- Moves spray liquid in a small sealed pump, driven by a magnet ring that it carries.
- Datum: pump chamber floor, z toward the motor.
- Chamber: 46.4 mm bore at its mouth, 45.9 mm at the floor, 15 mm deep. A ring of 42 mm bore hangs from its cover down to z = 12.5. Inlet through the floor's middle; side outlet centred at z = 7.
- Fixed 4 mm spindle on the axis. A 0.8 mm thrust washer lies on the spindle's lower holder, which stands in the inlet, level with the floor; the spindle's upper holder begins at z = 33.
- Two bought flanged bushes, 5.5 mm outside with 0.75 mm flanges, one in each end.
- Magnet ring: 22.6 mm outside, bore narrowing from 10.12 mm at its foot to 9.83 mm at its top, 14 mm long, sheathed in polypropylene, to sit at z = 17.5 to 31.5.
- 10 L/min at 9,000 rpm; 0.12 N·m available.
- Pesticides, some grit. 40,000 a year.

At 9,000 rpm, vanes reaching 21.5 mm radius move at 20 m/s, which is worth about ½ × 1,000 × 20² = 2 bar. Torque at 10 L/min is 0.167 × 942 × 0.0215² = 0.07 N·m, inside the 0.12 available.

Six straight vanes hang from a 2.5 mm disc, open toward the inlet. An open impeller leaves the mould without slides and lets grit through. The vanes clear the floor by 0.6 mm and the wall by about 1.5 mm.

Behind the disc a stem takes the magnet, which rests on a 12.6 mm shoulder. PP-GF30 resists the liquid and welds to the magnet's sheath.

The bore is moulded small and then reamed to 5.47 mm in one pass, so both bushes press in on one line. The ends lie at z = 1.55 and 31.8. With the flanges on, that leaves 0.45 mm of end play.

The disc is 41 mm across, so that it passes inside the cover's 42 mm ring with 0.5 mm to spare all round. A disc as wide as the vanes would reach under the ring with a gap of 0.5 mm. At the top of the end play only 0.05 mm of that would be left, less than the mouldings' tolerances, so the disc could rub. The vanes keep their 21.5 mm reach, 1 mm past the disc: their tops, at z = 9.5, stay 2.55 mm below the ring even at the top of the end play.

CAD program (CadQuery, mm):

```python
"""Impeller. The chamber floor, z = 0 in the brief, lies at z = 15 here."""

import math
import cadquery as cq

SPIGOT_L = 12


def narrowed(d, h, draft=1.0):
    """The radius of a round boss, d across at its root, at the height h above it."""
    return d / 2 - h * math.tan(math.radians(draft))


THRUST_Z = SPIGOT_L + 3
IMPELLER_TOP = 46.8
BUSH_D = 5.5
BUSH_FLANGE = 0.75
IMPELLER_NOSE = THRUST_Z + 0.8 + BUSH_FLANGE
IMPELLER_BORE = BUSH_D - 0.03


def impeller_moulding():
    """The disc passes inside the cover's 42 mm ring; the vanes reach past the disc, well below the ring."""
    impeller = (
        cq.Workplane("XZ")
        .polyline([
            (IMPELLER_BORE / 2, IMPELLER_NOSE),
            (narrowed(9.6, 24.5 - IMPELLER_NOSE), IMPELLER_NOSE),
            (9.6 / 2, 24.5),
            (41 / 2, 24.5),
            (narrowed(41, 27 - 24.5, draft=2), 27),
            (12.6 / 2, 27),
            (narrowed(12.6, 32.5 - 27), 32.5),
            (narrowed(10.2, 32.5 - 27, draft=0.6), 32.5),
            (narrowed(10.2, IMPELLER_TOP - 27, draft=0.6), IMPELLER_TOP),
            (IMPELLER_BORE / 2, IMPELLER_TOP),
        ])
        .close()
        .revolve(360, (0, 0, 0), (0, 1, 0))
    )

    vane_z = THRUST_Z + 0.6
    vane_h = 24.5 - vane_z
    inset = vane_h * math.tan(math.radians(1.0))
    vane = (
        cq.Workplane("XY", origin=(14.75, 0, vane_z))
        .rect(13.5 - 2 * inset, 2 - 2 * inset)
        .workplane(offset=vane_h)
        .rect(13.5, 2)
        .loft(ruled=True)
    )
    for k in range(6):
        impeller = impeller.union(vane.rotate((0, 0, 0), (0, 0, 1), 360 * k / 6))
    return impeller


result = impeller_moulding()
```
